Closes the open outer end of a track wheel on a pool robot and keeps the track from drifting outward.

- Datum: wheel axis and the wheel's outer face.
- Wheel mouth: radius 54.3 at the face, narrowing to 53.85 at 2.8 mm deep. Behind it runs a groove of radius 54.4, from 2.9 to 5 mm deep.
- Track: inner face at radius 62.5, reaching 10 mm outboard of the datum. Its inner teeth go down to a radius of about 58 and end 0.5 mm inboard of the datum.
- A fixed bearing head, 42 mm across, stands 2.9 mm proud of the datum and must not be touched.
- Stay within 15 mm outboard.
- Load: the 9.2 kg robot laid on its side rests on two covers, 45 N each.
- Pool water and sun. Fitted by hand, without tools. 160,000 a year.

Hand fitting and a ready groove call for a snap, so I mould the cover in PP, which bends without cracking. Plain PP turns brittle in the sun, so it must be a black, UV-stabilised grade. A thin spigot enters the wheel's mouth. Four barbs on it, each 16 mm wide and 54.3 mm in radius, catch 0.45 mm behind the lip. Each barb needs only a small slide in the tool.

The rim has a radius of 62 mm and stands 7 mm high. It backs the outer edge of the track with 0.5 mm to spare, and its inner face stops the track's teeth from moving outward.

The face is domed to about 13 mm. That clears the bearing head by more than 6 mm at the centre and lets the robot's side load run down the cone to the wheel's face. Twenty radial ribs tie cone and rim together, so both can stay under 3 mm thick.

The part in build123d (millimetres):

```python
"""Wheel cover."""

import math
from build123d import *

DRAFT = 0.6
FAR = 320  # beyond every piece
COVER_R, COVER_CAP_R, COVER_RIBS, COVER_BARB_W = 62, 34, 20, 16


def slope(length, angle=DRAFT):
    """How far a drafted face leans over a length."""
    return abs(length) * math.tan(math.radians(angle))


def spot(axis, u, v, w):
    """The point (u, v) of a sketch that lies across an axis at w."""
    return Vector({"x": (w, u, v), "y": (u, w, v), "z": (u, v, w)}[axis])


def rect(u0, u1, v0, v1, r=0):
    return [(u0, v0, r), (u1, v0, r), (u1, v1, r), (u0, v1, r)]


def corners(points):
    """Each corner of an outline with its radius and the directions in and out."""
    flat = [Vector(p[0], p[1]) for p in points]
    for k, p in enumerate(flat):
        yield p, (*points[k], 0)[2], (p - flat[k - 1]).normalized(), (flat[(k + 1) % len(flat)] - p).normalized()


def grown(points, by):
    """An outline offset outward."""
    hand = math.copysign(1, sum(a[0] * b[1] - a[1] * b[0] for a, b in zip(points, [*points[1:], points[0]])))
    out = []
    for p, r, a, b in corners(points):
        q = p + Vector(a.Y + b.Y, -a.X - b.X) * (hand * by / (1 + a.dot(b)))
        out.append((q.X, q.Y, r and max(r + by * math.copysign(1, hand * a.cross(b).Z), 0.3)))
    return out


def sketch(axis, points, at=0):
    """A face across an axis from corners (u, v) or (u, v, radius)."""
    runs = []
    for p, r, a, b in corners(points):
        half = math.radians(a.get_angle(b)) / 2
        run = [p - a * r * math.tan(half), p + (b - a).normalized() * r * (1 / math.cos(half) - 1), p + b * r * math.tan(half)] if r else [p]
        runs.append([spot(axis, q.X, q.Y, at) for q in run])
    edges = []
    for run, following in zip(runs, [*runs[1:], runs[0]]):
        if len(run) > 1:
            edges.append(Edge.make_three_point_arc(*run))
        edges.append(Edge.make_line(run[-1], following[0]))
    return Face(Wire(edges))


def ruled(*sections):
    """A straight loft through sections whose sides are parallel; its flat sides become true planes."""
    faces = []
    for face in Solid.make_loft([section.outer_wire() for section in sections], ruled=True).faces():
        edges = face.outer_wire().order_edges()
        flat = face.geom_type == GeomType.BSPLINE and all(edge.length - (edge @ 1 - edge @ 0).length < 1e-6 for edge in edges)
        faces.append(Face(Wire.make_polygon([edge @ 0 for edge in edges])) if flat else face)
    return Solid(Shell(faces))


def prism(axis, points, start, end, draft=0):
    """An outline extruded along an axis; with draft it narrows toward the end."""
    if not draft:
        return Solid.extrude(sketch(axis, points, start), spot(axis, 0, 0, end - start))
    return ruled(sketch(axis, points, start), sketch(axis, grown(points, -slope(end - start, draft)), end))


def box(x0, x1, y0, y1, z0, z1):
    return prism("z", rect(x0, x1, y0, y1), z0, z1)


def around(count, *solids):
    return [solid.rotate(Axis.Z, 360 * k / count) for k in range(count) for solid in solids]


def common(first, *others):
    for other in others:
        first = Part((first & other).solids())
    return first


face = [(0, 11.4), (5, 11.7, 20), (10, 13, 6), (27, 12.6, 12), (COVER_CAP_R, 10, 1), (COVER_CAP_R + 0.3, 8.6), (COVER_CAP_R + 1.6, 9), (55.5, 2), (55.6, 0)]
barb = [(53, -3), (53.6, -3), (54.3, -3.05), (54.3, -4.4), (53.2, -6.5), (53, -6.5)]
back = [(53.8, 0), (53.6, -4.6), (53.2, -6.5), (52, -6.5), (51.8, 1.1), (COVER_CAP_R - 1.5, 7), (26.5, 10.5, 10), (10, 10.9, 4), (5, 9.6, 20), (0, 9.3)]
with BuildPart() as cover:
    revolve(sketch("y", face + back))
    add(around(4, common(Solid.revolve(sketch("y", barb), 360, Axis.Z), box(0, FAR, -COVER_BARB_W / 2, COVER_BARB_W / 2, -9, 0))))
    revolve(sketch("y", [(COVER_R - 2, 0), (COVER_R, 0), (COVER_R - 0.2, 7, 0.6), (COVER_R - 1.8, 7, 0.6)]))
    add(around(COVER_RIBS, common(prism("y", [(38, 7.4), (39.5, 8.8), (COVER_R - 1, 6.4), (COVER_R - 1, 0), (54.5, 0), (54.5, 1.5)], -2, 2),
                                  prism("z", rect(30, 70, -1.1, 1.1), 0, 10, 1))))

result = cover.part
```
